The lower closing panel of a dashboard, in front of the occupants' knees.

- Datum: the dash face's lower edge, on the vehicle's centre line.
- From there it must reach the firewall 233 mm forward and 306 mm down. The firewall leans forward 16 degrees toward its top. It has 5 mm pilots for 6.3 tapping screws 23 mm further down its face, 480 mm left and 63 and 480 mm right.
- Steel dash ends close both sides, 1,136 mm apart.
- The dash face's hem laps the first 36 mm; its 6.3 mm tapping screws come 21 mm down the slope, 165 and 510 mm either side.
- The pedals need an opening from 217 to 431 mm left, from 210 mm down. The steering shaft runs behind the panel and through the firewall, about 190 mm left.
- A snap-in fuse box needs a 160 × 100 mm cut-out, centred 385 mm right and 120 mm down the slope.
- Load: part of a 20 kg dash at 3 g, and knocks from knees.
- Splashes, mud; 2,000 a year.

One sheet with one fold can span the gap and make its own fixing flange. It leans 37 degrees from upright, meets the firewall, and turns 53 degrees to run about 41 mm down it. Three screws hold that flange through 7.5 mm holes. Even with the whole dash on them at 3 g, each takes about 200 N.

The sheet is 1.5 mm S235, laser cut, folded, welded to the dash ends and powder coated. Four 5 mm pilots take the hem's screws.

A single notch from 125 to 440 mm left serves both pedals. It runs out through the flange, so the panel can be offered up with the pedals already in place. Its inner corners have 8 mm radii. The steering shaft needs no opening: it passes about 34 mm behind the panel, and the notch leaves it in reach. Five 4 mm holes take cable ties for the wiring behind.

The model, in CadQuery:

```python
"""Knee panel, in its place in the vehicle: x runs forward from the rear axle, y to the left, z up from the ground.

The brief's datum, the dash face's lower edge, is at (1405, 0, 1080).
"""

from math import cos, radians, sin
import cadquery as cq


def facing(x, z=0, tilt=0):
    """A sheet across the vehicle: its x runs to the left, its y up the sheet, its z to the front."""
    return cq.Plane((x, 0, z), (0, 1, 0), (cos(radians(tilt)), 0, -sin(radians(tilt))))


PILOT, CLEAR = 5, 7.5  # for 6.3 tapping screws: holes that they cut their thread in, and holes that they pass through
SILL_Z = 414
FLOOR_Z = SILL_Z + 18
WALL_LEAN = 16
WALL_T = 2
WALL = facing(1541, FLOOR_Z + WALL_T / 2 * sin(radians(WALL_LEAN)), WALL_LEAN)
DASH_Y = 568
KNEE_LEAN = -37
SHEET = 1.5
KNEE_PANEL = cq.Workplane(facing(1405, 1080, KNEE_LEAN)).workplane(offset=SHEET).plane
HEM_SCREWS = [(u, -21) for u in (-510, -165, 165, 510)]
WALL_SCREWS = [(u, 332) for u in (-480, -63, 480)]
FUSE_BOX = (-385, -120)


def holes(sheet, spots, d):
    return cq.Workplane(sheet).pushPoints(spots).circle(d / 2).extrude(5, both=True)


# inner face of the folded sheet, from the hem down to the wall flange's end
top = KNEE_PANEL.toWorldCoords((0, -8, 0))
end = WALL.toWorldCoords((0, 315, -WALL_T / 2 - SHEET))
drop = (top - end).dot(WALL.zDir) / KNEE_PANEL.yDir.dot(WALL.zDir)
bend = top - KNEE_PANEL.yDir * drop

# outer face, one sheet thickness further forward
outer_top = top + KNEE_PANEL.zDir * SHEET
outer_end = end + WALL.zDir * SHEET
outer_bend = bend + (KNEE_PANEL.zDir + WALL.zDir) * (SHEET / (1 + KNEE_PANEL.zDir.dot(WALL.zDir)))

line = [top, bend, end, outer_end, outer_bend, outer_top]
panel = (
    cq.Workplane("XZ")
    .polyline([(p.x, p.z) for p in line])
    .close()
    .extrude(DASH_Y, both=True)
    .edges(cq.selectors.NearestToPointSelector(bend.toTuple()))
    .fillet(2)
    .edges(cq.selectors.NearestToPointSelector(outer_bend.toTuple()))
    .fillet(2 + SHEET)
)

# one wide notch for both pedals
notch = (
    cq.Workplane(KNEE_PANEL)
    .workplane(offset=-60)
    .moveTo((125 + 440) / 2, (-500 - 255) / 2)
    .rect(440 - 125, 500 - 255)
    .extrude(70)
    .edges(cq.selectors.ParallelDirSelector(KNEE_PANEL.zDir))
    .fillet(8)
)
fuse_box = cq.Workplane(KNEE_PANEL).moveTo(*FUSE_BOX).rect(160, 100).extrude(5, both=True)

panel = (
    panel.cut(notch)
    .cut(holes(KNEE_PANEL, [(147, -47), (-126, -47), (16, -130), (147, -223), (-95, -223)], 4))  # for cable ties
    .cut(fuse_box)
    .cut(holes(KNEE_PANEL, HEM_SCREWS, PILOT))
    .cut(holes(WALL, WALL_SCREWS, CLEAR))
)

result = panel
```
